- Holds a vertical lifting actuator to the side of a cockpit beam.
- Datum: the beam's lower edge, on its outer face. The beam is 160 mm high, with slots for M8 nuts at 20, 60, 100 and 140 mm.
- The actuator's axis is 55 mm from the beam. Its top block is 80 mm square, 84 mm high, and ends 366 mm up. Each side face has M8 threads ±23 mm from the axis, at 295 and 350 mm.
- Its barrel is 75 mm across. A separate 3 mm plate, welded in at the lower edge, holds its end.
- Two 7 mm cables pass between barrel and beam. A neighbouring plate on the beam starts 45 mm from the axis.
- Load at the foot, 173 mm below the datum: 2,940 N up, with 2,160 N along the beam and 2,160 N across it at once.
- 600 a year.

The foot's side load makes this a long lever, so the bracket should grip the actuator at both ends and the beam over its full height. A U of 4 mm S355, 366 mm high, does that from one laser-cut and bent blank.

It is 80.4 mm wide inside, which lets the block slide in, and 88.4 mm outside, so it clears the neighbouring plate by 0.8 mm. The sides are 96 mm deep at the block, to reach its outer threads at 78 mm. Below it they taper to 62 mm.

Two columns of holes, 40 mm apart, match the beam's slots; they run on up the web in nine rows. Eight M8 screws hold the bracket. With the foot pulled outward, the lowest pair takes about 1.8 kN each.

Between the barrel and the web 13.5 mm stays free for the cables. Powder coat follows after the lower plate is welded in.

CAD program (OpenSCAD, mm):

```openscad
// Lift bracket. The web lies on X = 0, its lower edge on Z = 0.

$fn = 96;
eps = 0.01;

CLEAR_8 = 9;
BENT_PLAY = 0.4;
GRID = 40;
HALF = GRID / 2;
TRACK = 345;
MIDDLE_Z = 81;
SLAB_T = 14;
RAIL_Z = MIDDLE_Z + SLAB_T;
GUIDE_H = 40;
STEEL_T = 4;
UPPER_Z = RAIL_Z + GUIDE_H;
UPPER_TOP = UPPER_Z + SLAB_T;
CUP_H = 35;
CUP_DEPTH = 18;
CUP_FLOOR = UPPER_TOP + CUP_H - CUP_DEPTH;
GLIDE_T = 2;
FOOT_Z = CUP_FLOOR + GLIDE_T;
FOOT_BALL = 13;
SWIVEL_W = 16;
BEARING_W = 20;
NUT_FLANGE_T = 10;
BUFFER_L = 12;
END_WALL = 8;

LIFT_SQUARE = 80;
LIFT_BLOCK = 84;
LIFT_MOUNTS = [for (y = [23, -23], z = [16, 71]) [y, z]];
LIFT_BEARING = 92;
LIFT_PISTON = 28;
LIFT_ROD_L = 200;
LIFT_PLUG = 4;
LIFT_WALL = LIFT_BEARING + BEARING_W + END_WALL;  // the block's end, which carries the inner buffer
LIFT_NUT = LIFT_WALL + BUFFER_L + 1;  // the nut's flange with the rod drawn in
LIFT_ROD_AT = LIFT_NUT + NUT_FLANGE_T + LIFT_PISTON;
LIFT_PLUG_AT = LIFT_ROD_AT + LIFT_ROD_L;

STUD_L = 6;
BEAM_IN = 250;
BEAM_Z = 204;
BEAM_OUT = BEAM_IN + GRID;
LIFT_TOP = FOOT_Z + FOOT_BALL + SWIVEL_W / 2 + STUD_L + LIFT_PLUG + LIFT_PLUG_AT;
BRACKET_H = LIFT_TOP - BEAM_Z;
BRACKET_TOP_W = 96;
BRACKET_FOOT_W = 62;
BRACKET_ROWS = 9;
BRACKET_SCREWS = [for (m = LIFT_MOUNTS) [TRACK - BEAM_OUT + m[0], BRACKET_H - m[1]]];
CORNER_R = 4;

width = LIFT_SQUARE + BENT_PLAY + 2 * STEEL_T;

// A rectangle from X = 0, with its two corners there rounded.
module round_back(width, length, r) {
    hull() {
        for (s = [1, -1])
            translate([r, s * (width / 2 - r)]) circle(r);
        translate([r, -width / 2]) square([length - r, width]);
    }
}

// A bent U, its back on the Y axis.
module channel(width, legs, t) {
    difference() {
        round_back(width, legs, 2 * t);
        translate([t, 0]) round_back(width - 2 * t, legs, t);
    }
}

// The bracket seen from the side, its height along Y.
module side() {
    shoulder = BRACKET_H - LIFT_BLOCK;
    slope = atan2(shoulder, BRACKET_TOP_W - BRACKET_FOOT_W);
    hull() {
        polygon([[0, 0], [BRACKET_TOP_W, shoulder], [0, BRACKET_H]]);
        translate([BRACKET_FOOT_W - CORNER_R * tan(slope / 2), CORNER_R]) circle(CORNER_R);
        translate([BRACKET_TOP_W - CORNER_R, BRACKET_H - CORNER_R]) circle(CORNER_R);
    }
}

difference() {
    intersection() {
        linear_extrude(BRACKET_H) channel(width, BRACKET_TOP_W, STEEL_T);
        rotate([90, 0, 0]) linear_extrude(2 * width, center = true) side();
    }

    // holes in the web
    for (s = [1, -1], k = [0 : BRACKET_ROWS - 1])
        translate([-eps, s * HALF, HALF + GRID * k])
            rotate([0, 90, 0]) cylinder(d = CLEAR_8, h = STEEL_T + 2 * eps);

    // screw holes through both legs
    for (p = BRACKET_SCREWS)
        translate([p[0], 0, p[1]])
            rotate([90, 0, 0]) cylinder(d = CLEAR_8, h = width + 2 * eps, center = true);
}
```
